- Carries the serial number and electrical rating of a heated wash stand, readable for the product's life.
- Sits on the flat, upright back wall of the basin, where it is splashed with soapy water.
- Held by two 4.8 mm blind rivets with 9.5 mm heads, one 30 mm above and one 30 mm below the plate's centre. The holes in the wall are 4.9 mm.
- Hands pass close to it, so it must have no sharp corners.
- No load beyond wiping. One per stand, 2,000 a year.

Nothing loads this plate, so durability and cost settle it. It is 0.8 mm aluminium 5052-H32, which resists water without paint. It is laser cut, which needs no die at 2,000 a year, and then tumbled to take off the burrs.

The size is 50 x 76 mm. Between the two rivet heads this leaves a clear field of about 50 x 50 mm for the text. The 4.9 mm holes are 60 mm apart, with 8 mm from each centre to the plate's end. The corners are rounded to 3 mm for the sake of passing hands.

A blank plate would miss its main purpose. After tumbling, the serial number and the rating, 110 V and 1400 W, are therefore engraved by laser in the clear field, 0.1 mm deep and in letters 3 mm high, so that wiping does not wear them away. This leaves 0.7 mm of metal beneath the letters. The number differs on every plate, so the program gives the text as a note and not as a shape.

The part in FreeCAD (millimetres):

```python
"""Serial plate."""

import FreeCAD as App
import Part
from FreeCAD import Vector

RIVET_HOLE = 4.9
GAUGE = 0.8  # sheet thickness
SERIAL_W = 50
SERIAL_H = 76
SERIAL_PITCH = 60
SIDES = (-1, 1)
SERIAL_HOLES = [(0, s * SERIAL_PITCH / 2) for s in SIDES]
corner = 3

# Laser engraved in the top face after tumbling, between the rivet heads, 0.1 deep, letters 3 high:
# the plate's own serial number, and "110 V 1400 W"

plate = Part.makeBox(SERIAL_W, SERIAL_H, GAUGE, Vector(-SERIAL_W / 2, -SERIAL_H / 2, 0))
upright = [
    e for e in plate.Edges
    if abs(e.Vertexes[0].Z - e.Vertexes[1].Z) > GAUGE / 2
]
plate = plate.makeFillet(corner, upright)

holes = [Part.makeCylinder(RIVET_HOLE / 2, GAUGE + 2, Vector(x, y, -1)) for x, y in SERIAL_HOLES]
result = plate.cut(holes)
Part.show(result)
```
